In a 200 mm lathe-type chuck on a welding turntable, this part keeps the scroll in the body and seats the chuck on the table; one is needed for each of 600 machines a year. From the table's face and axis, the body's hub face is 10 mm up, with an 80 mm bore and M5 threads on a 98 mm circle at 90, 210 and 330°; the scroll, with a 116 mm bore, has its underside at 10.05 mm, and its hand levers sweep everything beyond 66 mm radius from 2 mm up. M8 screws pass down into the table on a 100 mm circle at 60, 180 and 300°, three pegs with 6 mm shanks stand in the table's slots on a 118 mm circle at 30, 150 and 270°, and 25 kg of work, 100 mm off an upright table, gives 25 N·m.

The scroll needs a ledge to turn on, and the levers under it limit how wide that ledge can be. At 130 mm across, the ring reaches 7 mm under the scroll and ends 1 mm short of the levers. Its 10 mm thickness fills the height to the hub and leaves the scroll 0.05 mm to turn.

It is turned from hollow bar in S235, which wastes less than solid bar with a 65 mm bore. A 79.95 mm spigot, 3 mm high, centres it in the body. The peg holes are reamed to 6 mm for a press fit, so body, ring and table share one axis.

The M5 heads are sunk 6 mm, 1 mm below the face, so the ring lies flat on the table. The M8 screws pass through 9 mm holes and clamp body, ring and table in one stack. The work's 25 N·m pulls about 330 N in the worst of them.

CAD program (build123d, mm):

```python
"""Retaining ring."""

import functools
from math import cos, dist, radians, sin
from build123d import *

CLEARANCE = {3: 3.4, 4: 4.5, 5: 5.5, 6: 6.6, 8: 9}
COUNTERBORE = {4: 8, 5: 10, 8: 14}
TABLE_PCD = (100, 240)
SLOT_ANGLES = range(30, 360, 60)
CHUCK_BORE = 80
RETAINER_D = 130
RETAINER_BORE = 65
RETAINER_T = 10
RETAINER_PCD = 98
RETAINER_SINK = 6
PEG_PCD = 118
PEG_SHANK = (6, 6)


def polar(r, angle, centre=(0, 0)):
    return centre[0] + r * cos(radians(angle)), centre[1] + r * sin(radians(angle))


def circle_of(pcd, count, first=0, centre=(0, 0)):
    return [polar(pcd / 2, first + k * 360 / count, centre) for k in range(count)]


def facing(point, way):
    """The place of something that sits at a point with its z along a direction."""
    return Location(Plane(origin=point, z_dir=way))


def rounded(corners):
    """A polygon through (x, y) or (x, y, corner radius), counter-clockwise."""
    with BuildSketch() as sketch:
        Polygon(*[c[:2] for c in corners], align=None)
        for corner in corners:
            if len(corner) > 2:
                fillet(sketch.vertices().sort_by_distance((*corner[:2], 0))[0], corner[2])
    return sketch.sketch


def turned(start, outside, inside=None, edge=0.5):
    """Half section of a turned piece from z = start; steps are (diameter, z where it ends), and outer corners are chamfered."""
    def stairs(steps):
        return [(d / 2, z) for (d, end), begin in zip(steps, [start] + [s[1] for s in steps]) for z in (begin, end)]
    corners, points = stairs(outside) + stairs(inside or [(0, outside[-1][1])])[::-1], []
    for a, b, c in zip(corners[-1:] + corners, corners, corners[1:] + corners[:1]):
        outer = (b[0] - a[0]) * (c[1] - b[1]) > (b[1] - a[1]) * (c[0] - b[0])
        cut = min(edge, dist(a, b) / 3, dist(b, c) / 3)
        if outer and b[0] and cut > 0.1:
            points += [tuple(u + (v - u) * cut / dist(b, to) for u, v in zip(b, to)) for to in (a, c)]
        else:
            points.append(b)
    return Plane.XZ * rounded(points)


@functools.cache
def sunk(d, length, head_d=0, head_depth=0, cone=False):
    """Cutter for a hole going down from z = 0, with a counterbore or a 90 degree countersink."""
    neck = head_depth + cone * (head_d - d) / 2
    mouth = [(d / 2, -neck), *[(head_d / 2, -head_depth)] * bool(head_depth), (head_d / 2, 0)] if head_d else [(d / 2, 0)]
    with BuildPart() as cutter:
        revolve(Plane.XZ * rounded([(0, 0), (0, -length), (d / 2, -length), *mouth]), Axis.Z)
    return cutter.part


CHUCK_SCREWS, RETAINER_SCREWS, PEGS = circle_of(TABLE_PCD[0], 3, 60), circle_of(RETAINER_PCD, 3, 90), circle_of(PEG_PCD, 3, SLOT_ANGLES[0])


def retainer_section():
    return turned(0, [(RETAINER_D, RETAINER_T), (CHUCK_BORE - 0.05, RETAINER_T + 3)], [(RETAINER_BORE, RETAINER_T + 3)])


with BuildPart() as ring:
    revolve(retainer_section(), Axis.Z)
    with Locations(*[facing((*p, 0), (0, 0, -1)) for p in PEGS]):
        add(sunk(PEG_SHANK[0], RETAINER_T), mode=Mode.SUBTRACT)
    with Locations(*[(*p, RETAINER_T) for p in CHUCK_SCREWS]):
        add(sunk(CLEARANCE[8], RETAINER_T), mode=Mode.SUBTRACT)
    with Locations(*[facing((*p, 0), (0, 0, -1)) for p in RETAINER_SCREWS]):
        add(sunk(CLEARANCE[5], RETAINER_T, COUNTERBORE[5], RETAINER_SINK), mode=Mode.SUBTRACT)

result = ring.part
```
